A 0.73 kg power supply, 115 × 215 × 30 mm, has its only fixing threads in its underside, M4 and 5 mm deep, at (±25, ±75) from its centre, yet it must lift out from above because the plate beneath it cannot be reached in the finished machine. Design the part that joins the two: the plate has M4 threads at (±20, ±115.5) from the same centre, and there is room for ±60 mm across and ±125 mm along. The bay is inside a humid cabinet.

The supply is screwed to a flat tray from below on the bench, and the tray is then screwed down from above, beyond the supply's ends. It is 245 mm long, which puts the four outer holes 8 mm clear of the supply's ends, enough for a cap screw's head and its key.

The tray lies flat on the plate, so the supply's screws are countersunk into its underside. Thickness follows from them: through 4 mm, an M4 × 8 screw enters the supply by 4 mm. Through 3 mm it would enter 5 mm and touch the bottom of the thread.

5052-H32 aluminium stands humid air without a coat. The blank is laser-cut, countersunk in a jig and tumbled, with nothing to fold. Its width is the supply's own, 115 mm.

CAD program (FreeCAD, mm):

```python
"""Supply tray."""

import FreeCAD as App
import Part
from FreeCAD import Vector


def both(half, about=0):
    return (about - half, about + half)


def grid(us, vs):
    return [(u, v) for u in us for v in vs]


clearance = {2.5: 2.9, 3: 3.4, 4: 4.5, 5: 5.5, 6: 6.6}
supply_screws = grid(both(25), both(75))
tray_size, tray_screws = (115, 245, 4), grid(both(20), both(115.5))


def cleared(m, points, depth):
    return [Part.makeCylinder(clearance[m] / 2, depth, Vector(x, y, 0)) for x, y in points]


def countersunk(m, points, depth):
    head, shank = 2.24 * m, clearance[m]
    sink = (head - shank) / 2
    cone = Part.makeCone(head / 2, shank / 2, sink)
    tool = cone.fuse(Part.makeCylinder(shank / 2, depth - sink, Vector(0, 0, sink)))
    return [tool.translated(Vector(x, y, 0)) for x, y in points]


def make_supply_tray():
    """Lets the power supply lift out from above"""
    length, width, thickness = tray_size
    part = Part.makeBox(length, width, thickness, Vector(-length / 2, -width / 2, 0))
    corners = [e for e in part.Edges if e.BoundBox.ZLength > thickness / 2]
    part = part.makeFillet(4, corners)
    part = part.cut(countersunk(4, supply_screws, thickness))
    part = part.cut(cleared(4, tray_screws, thickness))
    return part


result = make_supply_tray()
Part.show(result)
```
